Front ring of a robot joint's drive, 1,500 a year. It holds the outer ring of the output bearing and a shaft seal, and stands still while the next link turns close in front. Heights are from the bearing's front face, positive toward the motor.

- Crossed roller bearing: Ø90 outside, 13 wide, split outer ring that must be clamped endwise. The gear housing behind takes its last 2.6 mm and ends at 10.4 mm.
- Seal: 75 × 85 × 5, on a Ø75 hub that turns.
- Turning link: mouth Ø114, from 0 down to a floor at −8 mm.
- Joint casting: twelve M4 threads on Ø105, first at 15°, behind the gear housing. The gear housing has four M3 threads on the same circle, first at 0°.
- Peak tilting load 200 N m; grease inside, splashes outside.

The bearing's split ring only works when it is squeezed endwise, so this part must press on the bearing and nothing else. I make its bore 10 mm deep. With the 2.6 mm in the gear housing that is less than the bearing's 13, and a 0.4 mm gap always stays open between the two housings. A bead of silicone in that gap keeps the grease in.

Twelve M4 at 2.4 N m give about 36 kN of clamping. A 200 N m tilt adds 4 × 200 / (12 × 0.105) = 635 N to the worst screw, well under its 3 kN. The flange they pull on is Ø113 and 11 thick. Four M3 hold the drive together before it goes into its casting.

A narrower nose, Ø96, carries the seal in an Ø85 bore and ends 0.5 mm short of the turning link. Between seal and bearing a Ø78 shoulder stops both, 1.5 mm clear of the hub. All faces are round, so it is turned from 6061-T6 and drilled.

The model, in build123d:

```python
"""Large bearing housing.

The outline's heights count from a point 3 mm behind the bearing's front face, +z toward the motor.
The result stands at its place in the arm: that face is at z = 106, and the holes' angles are turned by 134.5 degrees.
"""

import math
from collections import namedtuple
from build123d import *

UPPER_ARM, FOREARM = 425, 380  # axis to axis
BASE_HEIGHT = 109  # floor to the first ring
POSE = dict(base=134.5, shoulder=225, elbow=88, wrist1=-141, wrist2=64, wrist3=-40)
PITCH = {2.5: 0.45, 3: 0.5, 4: 0.7, 6: 1, 8: 0.5, 10: 1.5}  # M8 is the tool socket's fine thread
CLEAR = {2.5: 2.9, 3: 3.4, 4: 4.5, 6: 6.6, 8: 9, 10: 11}
LEAD = 0.5  # lead-in chamfer
EDGE = 0.3  # broken edge
BOSS_RECESS = 2.3
SLOT_TRAVEL = 0.4
SPOT = 1  # depth of spot faces in cast walls
PILOT = 2  # how far a link reaches over the hub that it is screwed to
POLE_W = 1.28


class LARGE:
    """Base, shoulder and elbow joints."""
    name = "Large"
    radius, port_radius, height, port = 60, 60, 78, 73  # barrel, side port, ring to port axis, axis to port ring
    back, crown, waist = (-57.5, 168), (-68, 164), 1  # the poles that draw back and crown out, and the slimming of the flanks
    facet_z, facet_angle = 143, 22
    seam = ((-70, 19), (-4, 19), (0.7, 108), (26, 128), (80, 136))  # side view of the cap's edge
    seam_radii = (6, 30, 60)
    ring_w, ring_t = 6, 1.5
    wall, cap_wall, cap_floor, back_wall = 4.5, 2.4, 2, 37
    gasket_w = 2  # the sponge strip's width
    cap_seat, cap_screw, skirt_screw, skirt_z, skirt_r, pad_r = 131.5, 10, 8, 31, 59.5, 56.6  # the cap's three fixings on the casting
    mouth_d, pilot_d, seat_z, pilot_end = 114, 98, 13, 27  # the cartridge's seat
    hub_d, face_z, web, way_d = 75, -13, 6, 48  # output hub, and the wall of the link on it
    screw, screws, link_pcd, link_screw, dowel = 4, 12, 67, 14, 4
    flange_d, flange_z, split_z, shell_pcd, shell_screw, clamp_screw, shell_dowel_angle = 113, -4, 7, 105, 25, 16, 60
    roller = (60, 90, 13, 74.2, 4.9)  # crossed roller bearing: bore, outside, width, pitch circle, roller
    roller_z, seal_d, seal_w = -3, 85, 5
    cup_z, cup_d, boss_d, boss_t, boss_pcd, boss_screw = 11.5, 63.5, 40, 6, 30, (6, 16)  # strain wave set 25
    spline_z, spline_d, spline_w, spline_pcd, spline_screw, head_room_d = 33.5, 85, 10, 75, 20, 8
    gear_d, collar_d = 97, 97  # outsides of the cartridge
    ball, ball_name, ball_z = (25, 37, 7, 28.8), "6805", (46, 80)  # rotor bearings: bore, outside, width, inner ring
    stator_d, stack, stack_z, gap_d, rotor_bore, winding, rim, poles = 85, 18, 58.5, 63, 51, 5.5, 2.2, 16
    spring = (36.6, 30.6, 0.4, 1.8)  # wave washer: outside, inside, sheet, working height
    circlip = (1.2, 23.9, 1.3, 3, 4.4)  # DIN 471: thickness, groove, groove's width, back, lugs
    shaft_bore, flats, tube_d, tube_bore = 20.5, 23.5, 19, 15
    tube_ball, tube_ball_name = (17, 23, 4, 20.2), "6703"  # at the cable tube's encoder end
    oldham = (38, 32, 5)  # the wave generator's coupling ring: outside, across its flats, thickness
    plate_z, plate_t, plate_pcd, light_screw, plate_screw, tie_screw = 83.5, 6.5, 91, 3, 12, 60
    brake_d, brake_h, brake_pcd, brake_screw = 60, 14, 53, 16
    encoder_d = (33, 45, 57)  # output ring, motor ring's inside and outside
    pole_pairs, hub_web = (32, 67), (35, 53)  # on the master tracks of output ring and motor ring; the encoder hub's recess and outside
    post_r, post, stud = 38, 20, 6
    board_d, board_flat, board_hole, bracket_bore = 92, 38, 13, 9
    boss_pins, drum_holes = 4, 8
    lead_r, lead_hole, lead_bore, lead_angle, brake_lead_angle, bundle_d, clip_r = 37, 7, 5, 80, 280, 4, 42.5
    motor_socket, brake_socket = (37.9, 142, 50), (37, 228)  # under the board: radius, angle, mouth
    motor_pegs = []
    amps, brake_watts = 12, 7  # phase current at the motor's torque, 18 A at the peak; 0.16 N m/A makes 41 V at 3,000 rpm
    motor_lead, brake_lead, motor_wire = 41, 35, "AWG16 PTFE"  # free lengths
    tie_leads, clip_leads = (34, 20), (32, 24)  # to the power plug and the control plug
    gear, gear_torque, motor_torque, brake_torque, peak = 25, 87, 1.9, 2, 200  # frame size, then N m


class SMALL:
    """The three wrist joints."""
    name = "Small"
    radius, port_radius, height, port = 40, 40, 60, 50
    back, crown, waist = (-38.5, 128), (-36, 117), 2
    facet_z, facet_angle = 107.5, 20
    seam = ((-50, 16), (-2, 16), (6, 76), (26, 93), (56, 96))
    seam_radii = (3, 30, 30)
    ring_w, ring_t = 4, 1.2
    wall, cap_wall, cap_floor, back_wall = 3.5, 2, 1.6, 33
    gasket_w = 1.5  # under the cap's tip the strip lies on the sliding ring, clear of the bearing housing that turns inside it
    cap_seat, cap_screw, skirt_screw, skirt_z, skirt_r, pad_r = 93, 8, 6, 26, 39.3, 36.8
    mouth_d, pilot_d, seat_z, pilot_end = 75, 63, 8, 20
    hub_d, face_z, web, way_d = 45, -12, 4, 26
    screw, screws, link_pcd, link_screw, dowel = 3, 8, 38, 10, 3
    flange_d, flange_z, split_z, shell_pcd, shell_screw, clamp_screw, shell_dowel_angle = 74, -4, 2.5, 68, 20, 10, 45
    roller = (30, 55, 10, 42.1, 3.8)
    roller_z, seal_d, seal_w = -4, 52, 4
    cup_z, cup_d, boss_d, boss_t, boss_pcd, boss_screw = 7.5, 43.2, 27.2, 4.5, 20, (4, 12)  # strain wave set 17
    spline_z, spline_d, spline_w, spline_pcd, spline_screw, head_room_d = 27.5, 60, 6.5, 54, 16, 5.9
    gear_d, collar_d = 62.4, 60
    ball, ball_name, ball_z = (17, 26, 5, 19.9), "6803", (36, 59)
    stator_d, stack, stack_z, gap_d, rotor_bore, winding, rim, poles = 50, 14, 43.5, 35, 26, 4, 1.6, 20
    spring = (25.6, 21.4, 0.3, 1.4)
    circlip = (1, 16.2, 1.1, 2.3, 3.8)
    shaft_bore, flats, tube_d, tube_bore = 12, 15.5, 11, 9
    tube_ball, tube_ball_name = (10, 15, 4, 12.6), "6700"
    oldham = (27, 23, 3.5)
    plate_z, plate_t, plate_pcd, light_screw, plate_screw, tie_screw = 62.5, 5, 55, 2.5, 8, 45
    brake_d, brake_h, brake_pcd, brake_screw = 40, 10, 34, 12
    encoder_d = (29, 32, 37)
    pole_pairs, hub_web = (32, 42), (30, 36)
    post_r, post, stud = 26.5, 15, 3
    board_d, board_flat, board_hole, bracket_bore = 60, 25, 9, 5.6
    boss_pins, drum_holes = 0, 0
    lead_r, lead_hole, lead_bore, lead_angle, brake_lead_angle, bundle_d, clip_r = 22.2, 4.2, 3.2, 85, 275, 3, 26.5
    motor_socket, brake_socket = (24.6, 149, 51), (24.5, 224)
    motor_pegs, peg_d = [(2.54, 2.5), (2.54, -2.5)], 1.7  # Molex Nano-Fit header
    amps, brake_watts = 4.4, 4  # 7.5 A at the peak
    motor_lead, brake_lead, motor_wire = 29, 22, "AWG22 PTFE"
    tie_leads, clip_leads = (31, 19), (26, 26)
    gear, gear_torque, motor_torque, brake_torque, peak = 17, 31, 0.42, 0.4, 50


class ELBOW:
    """The forearm's root: a large barrel with a small port, and no drive."""
    name = "Elbow"
    radius, port_radius, height, port = LARGE.radius, SMALL.radius, 70, 64
    back, crown, waist = (-56.5, 135), (-74, 134), 0.8
    facet_z, facet_angle = 126, 27
    seam = ((-70, 20), (-4.5, 20), (-0.2, 99.5), (70, 107))
    seam_radii = (6, 20)
    wall, cap_wall, cap_floor, back_wall = LARGE.wall, LARGE.cap_wall, LARGE.cap_floor, LARGE.back_wall
    gasket_w = LARGE.gasket_w
    light_screw, cap_screw, skirt_screw, skirt_z = LARGE.light_screw, LARGE.cap_screw, LARGE.skirt_screw, LARGE.skirt_z
    cap_seat, skirt_r, pad_r = 103.5, 59.4, 56.5


class ROOT:
    """The forearm tube's coupling in the elbow's port: a wrist's outside, but it bears a large joint's torque as bending."""
    radius, ring_w, ring_t, mouth_d = SMALL.radius, SMALL.ring_w, SMALL.ring_t, SMALL.mouth_d
    hub_d, face_z, web, way_d = 66, -10, 11, 32
    screw, screws, link_pcd, link_screw, dowel = 4, 12, 56, 20, 4


for size in (LARGE, SMALL):  # levels that follow from those above
    size.roller_end = size.roller_z + size.roller[2]
    size.thread_z, size.flange_end = size.roller_end - 0.3, size.cup_z + BOSS_RECESS  # the ring nut's thread
    size.nose_z = size.face_z + PILOT + 0.5
    size.spline_end = size.spline_z + size.spline_w
    size.brake_z = size.plate_z + size.plate_t
    size.encoder_z = size.brake_z + size.brake_h + 0.5
    size.board_z = size.brake_z + size.post
    size.track_z = size.board_z - 1.4  # both magnet tracks, 0.4 under the readers
    size.track_r = [pairs * POLE_W / math.pi for pairs in size.pole_pairs]
    size.hub_z, size.ring_z = size.brake_z + 3.5, size.encoder_z + 1.2  # the shoulders under the encoder hub, and under both magnet rings
    size.tube_ball_z = size.ring_z - size.tube_ball[2]
    size.cam_z = size.spline_z + 0.5  # the wave generator's face
    size.shaft_z, size.shaft_end = size.cam_z - 3.5, size.tube_ball_z - 0.5
    size.motor_end = size.plate_z + 1.5
    size.grommet_d = size.tube_bore + 4
    size.brake_head_z = size.brake_z + size.brake_h - size.light_screw - 0.2
    size.next = size
ELBOW.next = ROOT
ELBOW.floor_z = LARGE.web - LARGE.face_z
ELBOW.pilot_end = ELBOW.floor_z + SPOT


def port_of(s):
    """Where the next joint or tube sits in a housing's side port."""
    return Pos(s.port, 0, s.height) * Rot(0, 90, 0)


FLIP = Rot(180, 0, 0)
BASE_TOP = Pos(0, 0, BASE_HEIGHT)
AXIS_1 = BASE_TOP * Rot(0, 0, POSE["base"])
AXIS_2 = AXIS_1 * port_of(LARGE) * Rot(0, 0, POSE["shoulder"])
AXIS_3 = AXIS_2 * Pos(UPPER_ARM, 0, 0) * Rot(0, 0, 180)
ELBOW_AT = AXIS_3 * Rot(0, 0, POSE["elbow"]) * FLIP
AXIS_4 = ELBOW_AT * Pos(FOREARM, 0, ELBOW.height - SMALL.height) * Rot(0, 0, 180)
AXIS_5 = AXIS_4 * Rot(0, 0, POSE["wrist1"]) * port_of(SMALL).inverse()
AXIS_6 = AXIS_5 * Rot(0, 0, POSE["wrist2"]) * port_of(SMALL).inverse()
TOOL_AT = AXIS_6 * Rot(0, 0, POSE["wrist3"])
Joint = namedtuple("Joint", "name size number frame output carrier driven")  # carrier: the link with the motor; driven: the link on the output flange
JOINTS = J1, J2, J3, J4, J5, J6 = (
    Joint("base", LARGE, 1, AXIS_1, BASE_TOP, "shoulder", "base"),
    Joint("shoulder", LARGE, 2, AXIS_2, AXIS_1 * port_of(LARGE), "upper arm", "shoulder"),
    Joint("elbow", LARGE, 3, AXIS_3, ELBOW_AT * FLIP, "upper arm", "forearm"),
    Joint("wrist 1", SMALL, 1, AXIS_4, AXIS_5 * port_of(SMALL), "forearm", "first wrist link"),
    Joint("wrist 2", SMALL, 2, AXIS_5, AXIS_6 * port_of(SMALL), "first wrist link", "second wrist link"),
    Joint("wrist 3", SMALL, 3, AXIS_6, TOOL_AT * Rot(0, 0, 180), "second wrist link", "tool end"))
UP = (Align.CENTER, Align.CENTER, Align.MIN)
DOWN = (Align.CENTER, Align.CENTER, Align.MAX)
Holes = namedtuple("Holes", "kind at z way d depth through", defaults=[False])  # drill, flat, tap, ream or slot, from level z along way (1 or -1)


def polar(r, angle):
    return r * math.cos(math.radians(angle)), r * math.sin(math.radians(angle))


def circle_of(pcd, count, first=None):
    """A bolt circle; it starts half a pitch from +x unless told otherwise."""
    return [polar(pcd / 2, (180 / count if first is None else first) + k * 360 / count) for k in range(count)]


def chamfered(outline):
    """Corners (diameter, z) or (diameter, z, chamfer) of a turned outline, as points (radius, z)."""
    corners, points = [Vector(c[0] / 2, c[1]) for c in outline], []
    for k, corner in enumerate(corners):
        sides = (corners[k - 1], corners[(k + 1) % len(corners)])
        points += [corner + (side - corner).normalized() * outline[k][2] for side in sides] if len(outline[k]) > 2 else [corner]
    return [(p.X, p.Y) for p in points]


def turned(outline, mode=Mode.ADD, frame=Location()):
    """Revolves an outline about the frame's z."""
    with BuildSketch(Plane.XZ) as section:
        with BuildLine():
            Polyline(chamfered(outline), close=True)
        make_face()
    return revolve(frame * section.sketch, axis=frame.z_axis, mode=mode)


def slot_ends(slot):
    (x, y), share = slot.at[0], SLOT_TRAVEL / 2 / math.hypot(*slot.at[0])
    return [(x * f, y * f) for f in (1 - share, 1 + share)]


def drilled(holes, frame=Location()):
    """Cuts holes. A blind thread's tap drill goes two pitches further."""
    for h in holes:
        if h.kind == "slot":
            with BuildSketch(Plane.XY.offset(h.z)) as slot:
                SlotCenterPoint(h.at[0], slot_ends(h)[0], h.d)
            extrude(frame * slot.sketch, amount=h.way * h.depth, mode=Mode.SUBTRACT)
            continue
        with Locations([frame * Pos(x, y, h.z) for x, y in h.at]):
            Cylinder(h.d / 2, h.depth, align=UP if h.way > 0 else DOWN, mode=Mode.SUBTRACT)
            if h.kind == "tap" and not h.through:
                Cylinder((h.d - PITCH[h.d]) / 2, h.depth + 2 * PITCH[h.d], align=UP if h.way > 0 else DOWN, mode=Mode.SUBTRACT)
            if h.kind == "ream" and not h.through:
                Cylinder(h.d / 2 - 0.1, h.depth + 0.6, align=UP if h.way > 0 else DOWN, mode=Mode.SUBTRACT)


def turned_piece(outline, holes=()):
    with BuildPart() as piece:
        turned(outline)
        drilled(holes)
    return piece.part


def clamp_screws(s): return circle_of(s.shell_pcd, 4, 0)


def bearing_housing(s):
    """Seats the lip seal, and presses the roller bearing's outer ring into the gear housing: 36 kN from the shell screws at 2.4 N m (small: 13 kN at 1 N m)."""
    nose, shoulder = s.roller[1] + 6, s.hub_d + 3
    outline = [(s.seal_d, s.nose_z, EDGE), (nose, s.nose_z, LEAD), (nose, s.flange_z), (s.flange_d, s.flange_z, EDGE), (s.flange_d, s.split_z, EDGE), (s.roller[1], s.split_z, LEAD),
               (s.roller[1], s.roller_z), (shoulder, s.roller_z), (shoulder, s.nose_z + s.seal_w), (s.seal_d, s.nose_z + s.seal_w)]
    thick = s.split_z - s.flange_z
    return outline, [Holes("drill", circle_of(s.shell_pcd, s.screws), s.split_z, -1, CLEAR[s.screw], thick, True), Holes("drill", clamp_screws(s), s.split_z, -1, CLEAR[3], thick, True)]


def make_large_bearing_housing(): return turned_piece(*bearing_housing(LARGE))


def axes(s): return [j.frame for j in JOINTS if j.size is s]


def on_axes(s, piece, *levels): return [frame * Pos(0, 0, z) * piece for frame in axes(s) for z in levels or [0]]


result = [copy for copy in on_axes(LARGE, make_large_bearing_housing())][0]
```
